A 28 kg robot carriage runs 1,040 mm along this bed, which stands on two welded beams, 280 mm apart and not quite true, by hollow M14×1 jack screws at ±210 and ±630 mm from the middle. Measured from the rear beam's centre line, two size 20 rails, from −740 to 620 mm with M5 screws every 120 mm, lie at 25 and 255 mm, and a 16 mm wide rack with five M5 screws every 250 mm from −665 mm lies at 133–149 mm; their seat is 17 mm above the beams, and the moving pinion comes down to 18 mm. Two bumper blocks, each on two M6 screws, stand at 85 mm, near −730 and 610 mm, and stop a runaway carriage with 2 kN. The cleanroom's downflow must pass through the bed, the frame leaves 1,496 mm of length, and 40 are needed a year.

Welded beams are not flat enough for linear rails, so the bed supplies the true surface. It is a 6061 plate, 320 × 1,490 × 15 mm, milled on a portal machine and black anodised. Eight M14×1 threads take the jack screws, which set it level with a 2 mm gap over the beams.

The rails run only 25 mm inside the lines of jack screws, so the load goes down almost directly. If half of the 28 kg stood midway between two screws, the 70 mm wide edge strip would sag about 0.15 mm. At 10 mm thickness it would be over three times that.

Two strips, 5 mm wide and 2 mm high, are left standing on the top. One rail and the rack are pushed against them and so lie straight and parallel.

Ten openings of 66 × 200 mm give the air 0.13 m². Between their two rows a solid web, 46 mm wide, carries the rack.

The model, in CadQuery:

```python
"""Track bed.

The rear beam's centre line is at x = -585, the beams' middle at y = 0 and their top at z = 685.
"""

import cadquery as cq

TRACK_BEAMS_AT = (-585, -305)
LEVELLER = 14
CHANNEL_X = (-452, -384)
TRACK_HALF = 520
BED_X, BED_Y, BED_Z, BED_PITCH = (-605, -285), (-745, 745), (687, 702), 420
BED_VENT, BED_VENT_CORNER, BED_VENT_ROWS, BED_VENT_PITCH = (66, 200), 15, (-500, -388), 250
TRACK_RAILS_AT = (-560, -330)
TRACK_RAIL_Y = (-740, 620)
CARRIAGE_Y = (-200, 80)
CHANNEL_MID = sum(CHANNEL_X) / 2
PINION_PITCH = 36
RACK_Y = (-725, 395)
RACK_WIDE = 16
BUMPER, BUMPER_AT, BUMPER_NOTCH = 30, -500, 20  # it stops a runaway robot, 14 J, in 14 mm with 2 kN; 16 are free
DATUM_STRIP = (5, 2)  # the machined edge that a master rail or the rack is set against


def mid(span):
    return (span[0] + span[1]) / 2


def size(span):
    return span[1] - span[0]


def about(middle, length):
    return middle - length / 2, middle + length / 2


def grown(span, by):
    return span[0] - by, span[1] + by


def grid(us, vs):
    return [(u, v) for u in us for v in vs]


def row(middle, pitch, count):
    return [middle + pitch * (k - (count - 1) / 2) for k in range(count)]


RAIL_WIDE, RAIL_PITCH = 20, 60
RAIL_SCREW, RACK_SCREW, BUMPER_SCREW = 5, 5, 6


def rail_screws(span):
    """The loads are light: every second or third hole takes a screw, and those between are capped flush."""
    holes = row(mid(span), RAIL_PITCH, int((size(span) - RAIL_WIDE) // RAIL_PITCH) + 1)
    return holes[::3 if len(holes) % 3 == 1 else 2] if len(holes) > 2 else holes


BED_DATUMS_AT = (TRACK_RAILS_AT[0] - RAIL_WIDE / 2, CHANNEL_MID - PINION_PITCH / 2 - RACK_WIDE)
BED_VENTS_AT = grid(BED_VENT_ROWS, row(-55, BED_VENT_PITCH, 5))
RAIL_SCREWS_AT = grid(TRACK_RAILS_AT, rail_screws(TRACK_RAIL_Y))
RACK_SCREWS_AT = grid([CHANNEL_MID - PINION_PITCH / 2 - RACK_WIDE / 2], row(mid(RACK_Y), 250, 5))
BUMPER_SCREWS_AT = grid(about(BUMPER_AT, 36), grown(CARRIAGE_Y, TRACK_HALF + BUMPER - BUMPER_NOTCH + 7.5))

vents = (
    cq.Workplane("XY", origin=(0, 0, BED_Z[0]))
    .pushPoints(BED_VENTS_AT)
    .rect(*BED_VENT)
    .extrude(size(BED_Z))
    .edges("|Z")
    .fillet(BED_VENT_CORNER)
)

result = (
    cq.Workplane("XY", origin=(BED_X[0], BED_Y[0], BED_Z[0]))
    .box(size(BED_X), size(BED_Y), size(BED_Z), centered=False)
    .copyWorkplane(cq.Workplane("XY", origin=(0, 0, BED_Z[1])))
    .pushPoints([(x - DATUM_STRIP[0] / 2, mid(BED_Y)) for x in BED_DATUMS_AT])
    .rect(DATUM_STRIP[0], size(BED_Y))
    .extrude(DATUM_STRIP[1])
    .cut(vents)  # the downflow passes here
    .copyWorkplane(cq.Workplane("XY", origin=(0, 0, BED_Z[1])))
    .pushPoints(grid(TRACK_BEAMS_AT, row(0, BED_PITCH, 4)))
    .hole(LEVELLER)  # M14x1
    .pushPoints(RAIL_SCREWS_AT)
    .hole(RAIL_SCREW)
    .pushPoints(RACK_SCREWS_AT)
    .hole(RACK_SCREW)
    .pushPoints(BUMPER_SCREWS_AT)
    .hole(BUMPER_SCREW)
)
```
